- Carries the rollers that press a robot's track to the ground between its two wheels.
- Datum: x from midway between the wheel axles, y outward from the side wall, z from the ground.
- Wall: M6 countersunk screws come through it at x ±59 and ±103, z 45. M5 threads lie at the same x, z 59.5. An M4 screw head, 7 mm across, stands out at x ±81, z 70.
- Rollers: 22 × 8 mm on M6 studs 6 mm long, ten a row, 33 mm apart, axes at z 25.9. They seat at y 18 and y 72, facing away from each other.
- Guide strip for the belt's rib: 344 × 20 mm, centred on y 45, top at z 25.5, with M4 screws at x ±44 and ±132.
- Wheels: radius 109 mm, axles at x ±257, z 121. Battery hinges begin at z 67.8.
- Load: 1.23 kN upward at y 45, possibly all on one end.
- Mud and grit. 120 a year.

The load stands 45 mm off the wall, so one end may have to hold 1.23 kN × 45 mm = 55 N·m. It pulls the M6 screws and pivots on the top of the foot. A foot 12 mm thick would pivot only 6 mm above them, with 9.2 kN on the pair. Each foot therefore rises as an 8 mm heel to z 66. The lever becomes 21 mm and the pull 2.6 kN. A notch in the heel passes the M4 head.

The rail is milled from 6061, from both sides, above and below. It is an upturned trough. Its walls are 6 mm thick at the roller studs, for their threads, and 2.5 mm between them. The top skin is 2 mm. Four bosses take the guide strip's screws.

The ends slope, and their nearest corner clears the wheel by about 17 mm.

CAD program (build123d, mm):

```python
"""Rail. Here y runs from the robot's centre plane: the side wall's face, the brief's y 0, lies at y 125."""

from build123d import *

WHEEL_TEETH = 73
BELT_MODULE = 3
WHEEL_PITCH_R = BELT_MODULE * WHEEL_TEETH / 2
CORD = 0.4  # from a wheel's rim out to the belt's pitch line
WHEEL_R = WHEEL_PITCH_R - CORD
AXLE_Z = 121
BELT_TOOTH = 3
TRACK_Y = 170
ENDS = SIDES = (-1, 1)
HULL_Y = 118
SKIN = 2.5
PLATE_T = 7
PLATE_Y = HULL_Y + PLATE_T
ROLLER_D = 22
ROLLER_PITCH = 33
ROLLERS = 10
ROLLER_Z = AXLE_Z - WHEEL_R + BELT_TOOTH + ROLLER_D / 2
RAIL_X, RAIL_TOP_X, RAIL_Z0, RAIL_Z1, RAIL_HALF, RAIL_WALL = 178, 150, 19, 44, 27, 6
FOOT_X, FOOT_W, FOOT_Z0, FOOT_Z1, FOOT_Y, FOOT_SCREWS = 81, 68, 39, 51, 190, 44
HEEL_T, HEEL_Z, HEEL_SCREW_Z, HEEL_NOTCH = 8, 66, 59.5, 13  # each foot stands up the side plate, and passes a side screw by a notch
RAIL_END = (163, 31)
RAIL_SKIN = 2
ROLLER_BOSS = 12
CHANNEL_HALF = 10
CHANNEL_FLOOR = 21.5
CHANNEL_Z1 = 25.5
CHANNEL_SCREWS_X, CHANNEL_BOSS_D = (-132, -44, 44, 132), 9
COARSE = {2.5: 0.45, 3: 0.5, 4: 0.7, 5: 0.8, 6: 1.0, 8: 1.25}
CLEARANCE = {2.5: 2.9, 3: 3.4, 4: 4.5, 5: 5.5, 6: 6.6, 8: 9}
DOWN = (Align.CENTER, Align.CENTER, Align.MAX)
CUT = Mode.SUBTRACT


def spot(x, y, z, way=(0, 0, 1)):
    """A screw's or hole's place: on the face, its z pointing out of the material."""
    return Plane((x, y, z), z_dir=way).location


def sunk(places, depth):
    return [p * Pos(0, 0, -depth) for p in places]


def drill(places, d, depth):
    with Locations(*places):
        Cylinder(d / 2, depth, align=DOWN, mode=CUT)


def tap_blind(places, d, depth):
    drill(places, d, depth)
    drill(places, d - COARSE[d], depth + 2 * COARSE[d])


def shape(*corners, on=Plane.XY):
    """A flat outline from corners (u, v) or (u, v, radius)."""
    area = sum(a[0] * b[1] - a[1] * b[0] for a, b in zip(corners, corners[1:] + corners[:1]))
    with BuildSketch(on) as outline:
        Polygon(*[c[:2] for c in (corners if area > 0 else corners[::-1])], align=None)
        for c in corners:
            if len(c) > 2:
                fillet(outline.vertices().sort_by_distance((c[0], c[1], 0))[0], c[2])
    return outline.sketch


def panel(u0, u1, v0, v1, radius=0, on=Plane.XY):
    with BuildSketch(on) as outline, Locations(((u0 + u1) / 2, (v0 + v1) / 2)):
        RectangleRounded(u1 - u0, v1 - v0, radius) if radius else Rectangle(u1 - u0, v1 - v0)
    return outline.sketch


ROLLERS_X = [(k - (ROLLERS - 1) / 2) * ROLLER_PITCH for k in range(ROLLERS)]
RAIL_SCREWS_X = [e * FOOT_X + s * FOOT_SCREWS / 2 for e in ENDS for s in SIDES]
RAIL_SCREW_Z = (FOOT_Z0 + FOOT_Z1) / 2
CHANNEL_HOLES = [spot(x, TRACK_Y, CHANNEL_FLOOR, (0, 0, -1)) for x in CHANNEL_SCREWS_X]

inner, outer = TRACK_Y - RAIL_HALF, TRACK_Y + RAIL_HALF
with BuildPart() as rail:
    half = [(RAIL_X, RAIL_Z0, 1.5), (RAIL_X, RAIL_Z0 + 4, 1.5), (RAIL_TOP_X, RAIL_Z1, 6)]
    extrude(shape(*half, *[(-c[0], *c[1:]) for c in half[::-1]], on=Plane.XZ.offset(-TRACK_Y)), RAIL_HALF, both=True)
    for e in ENDS:
        extrude(panel(e * FOOT_X - FOOT_W / 2, e * FOOT_X + FOOT_W / 2, PLATE_Y, FOOT_Y, on=Plane.XY.offset(FOOT_Z0)), FOOT_Z1 - FOOT_Z0)
        extrude(panel(e * FOOT_X - FOOT_W / 2, e * FOOT_X + FOOT_W / 2, PLATE_Y, PLATE_Y + HEEL_T, on=Plane.XY.offset(FOOT_Z0)), HEEL_Z - FOOT_Z0)
    heel = lambda x, z: spot(x, PLATE_Y + HEEL_T, z, (0, 1, 0))
    drill([heel(e * FOOT_X, HEEL_Z) for e in ENDS], HEEL_NOTCH, HEEL_T)
    drill([heel(x, HEEL_SCREW_Z) for x in RAIL_SCREWS_X], CLEARANCE[5], HEEL_T)
    extrude(panel(-RAIL_TOP_X, RAIL_TOP_X, inner + RAIL_WALL, outer - RAIL_WALL, 6.5), RAIL_Z1 - RAIL_SKIN, mode=CUT)
    for a, b in zip(ROLLERS_X, ROLLERS_X[1:]):
        extrude(panel(a + ROLLER_BOSS / 2, b - ROLLER_BOSS / 2, inner + SKIN, outer - SKIN, 6.5), RAIL_Z1 - RAIL_SKIN, mode=CUT)
    extrude(panel(-RAIL_END[0], RAIL_END[0], inner + RAIL_WALL, outer - RAIL_WALL, 6.5), RAIL_END[1], mode=CUT)
    for e in ENDS:
        extrude(panel(e * FOOT_X - FOOT_W / 2 + 4, e * FOOT_X + FOOT_W / 2 - 4, inner + RAIL_WALL, FOOT_Y - 4, 6.5), FOOT_Z1 - RAIL_SKIN, mode=CUT)
    extrude(panel(-RAIL_X, RAIL_X, TRACK_Y - CHANNEL_HALF - 0.1, TRACK_Y + CHANNEL_HALF + 0.1), CHANNEL_Z1, mode=CUT)
    bosses = sunk(CHANNEL_HOLES, CHANNEL_Z1 - CHANNEL_FLOOR)
    with Locations(*bosses):
        Cylinder(CHANNEL_BOSS_D / 2, RAIL_Z1 - CHANNEL_Z1, align=DOWN)
    tap_blind(bosses, 4, 9.5)
    drill([spot(x, TRACK_Y + s * RAIL_HALF, ROLLER_Z, (0, s, 0)) for x in ROLLERS_X for s in SIDES], 6, RAIL_WALL)
    tap_blind([spot(x, PLATE_Y, RAIL_SCREW_Z, (0, -1, 0)) for x in RAIL_SCREWS_X], 6, 14.6)

result = rail.part
```
